Coil end sheet, water-connection side, 2,000 a year. It holds one end of 104 copper tubes and carries that side of the coil on the door's back panel. Datum: x from the door's outer face inward, y from its middle, z up, in mm.

- The fins end at about y = -218. Tubes are expanded to 9.8 and run along y. Rows at x = 45, 65, 85 and 105 start at z = 405, 375, 345 and 315, with 26 tubes each at 60 pitch.
- Casing tabs at y = -220 have 4 mm rivets at x = 50 and 90, z = 286 and 1,934.
- The back panel is at x = 120. M5 screws come through it at y = -233, z = 287, 330, 720, 1,110, 1,500, 1,890 and 1,933.
- A lifting handle bolts through at y = -233, z = 1,140 and 1,260, with 300 N.
- A 25 mm pipe end at x = 105, y = -239.5, z = 1,815 is torch-brazed after this sheet is in place.

A thin steel edge would wear into soft copper as the coil warms and cools. Each of the 104 holes therefore has a drawn collar, 1.5 mm high on the outer side, so the tube bears on a smooth bore of 9.8 mm.

The sheet is 1.5 mm galvanised steel, punched on a turret and folded once. It is dry, so zinc is enough protection. The web lies at y = -220. A 22 mm flange turns outward along the back panel, which puts its screws clear of the fins.

The flange takes seven clinch nuts. The two handle holes are plain, 6.6 mm, so the handle pulls on the coil's own frame and not just on the panel.

The pipe end at z = 1,815 comes within 1 mm of the flange. A notch 50 mm long there lets the flame round the joint. The sheet runs 25 mm past the fins at both ends, where the casing is riveted.

The model, in CadQuery:

```python
"""Header sheet."""

import cadquery as cq

SKIN = 1.5
DEPTH = 120
TUBE_PITCH = 60
ROW_PITCH = 20
ROWS = 4
COIL_X, COIL_Z, HEAD_Y = 35, 300, -220
FIN_HOLE = 9.8
PACK_H = 180
PACKS = 9
COIL_TOP = COIL_Z + PACKS * PACK_H
ROW_X = [COIL_X + ROW_PITCH * (row + 0.5) for row in range(ROWS)]
RUNS = [[(x, z - row * TUBE_PITCH / 2) for row, x in enumerate(ROW_X)] for z in range(COIL_Z + TUBE_PITCH * 7 // 4, COIL_TOP, TUBE_PITCH)]
SHEET_X, SHEET_FLANGE, TAB, COLLAR_H = 24, 22, 25, 1.5
TORCH_NOTCH = (116, 50)  # from this x and so long, the flange leaves room to braze the return header's top
RIVETS, RIVET_HOLE = [(x, z) for x in (50, 90) for z in (COIL_Z - 14, COIL_TOP + 14)], 4.1
CLINCH_HOLE = 6.4
M5_WIDE = 6.6
SHEET_SCREW_Y, HANDLE_FEET = HEAD_Y - 13, (1140, 1260)
COIL_SCREWS = [(SHEET_SCREW_Y, z) for z in (COIL_TOP + 13, COIL_Z - 13)]
GUARD_SCREWS = [(SHEET_SCREW_Y, z) for z in range(COIL_Z + 30, COIL_TOP, 390)]
HANDLE_SCREWS = [(SHEET_SCREW_Y, z) for z in HANDLE_FEET]  # through the tube sheets' flanges, so that the handles lift the coil itself

tubes = [tube for run in RUNS for tube in run]
face = cq.Workplane("XZ", origin=(0, HEAD_Y, 0))
flange = cq.Workplane("YZ", origin=(DEPTH, 0, 0))

# Sheet folded with an inside radius of its own thickness
bend = 2 * SKIN
piece = (
    cq.Workplane("XY", origin=(0, 0, COIL_Z - TAB))
    .moveTo(SHEET_X, HEAD_Y)
    .lineTo(DEPTH - bend, HEAD_Y)
    .tangentArcPoint((DEPTH, HEAD_Y - bend), relative=False)
    .lineTo(DEPTH, HEAD_Y - SHEET_FLANGE)
    .lineTo(DEPTH - SKIN, HEAD_Y - SHEET_FLANGE)
    .lineTo(DEPTH - SKIN, HEAD_Y - bend)
    .tangentArcPoint((DEPTH - bend, HEAD_Y - SKIN), relative=False)
    .lineTo(SHEET_X, HEAD_Y - SKIN)
    .close()
    .extrude(COIL_TOP - COIL_Z + 2 * TAB)
)

# drawn collars, so that no cut edge bears on a tube
piece = piece.union(face.pushPoints(tubes).circle((FIN_HOLE + SKIN) / 2).extrude(SKIN + COLLAR_H))
piece = piece.cut(face.pushPoints(tubes).circle(FIN_HOLE / 2).extrude(SKIN + COLLAR_H))
piece = piece.cut(face.pushPoints(RIVETS).circle(RIVET_HOLE / 2).extrude(SKIN + COLLAR_H))

# Screw holes in the flange
piece = piece.cut(flange.pushPoints(COIL_SCREWS + GUARD_SCREWS).circle(CLINCH_HOLE / 2).extrude(-SKIN))
piece = piece.cut(flange.pushPoints(HANDLE_SCREWS).circle(M5_WIDE / 2).extrude(-SKIN))

(x, length), z = TORCH_NOTCH, RUNS[-1][-1][1]
notch = cq.Workplane("XY", origin=(x, HEAD_Y - SHEET_FLANGE, z - length / 2)).box(
    DEPTH - x, SHEET_FLANGE, length, centered=False
)

result = piece.cut(notch)
```
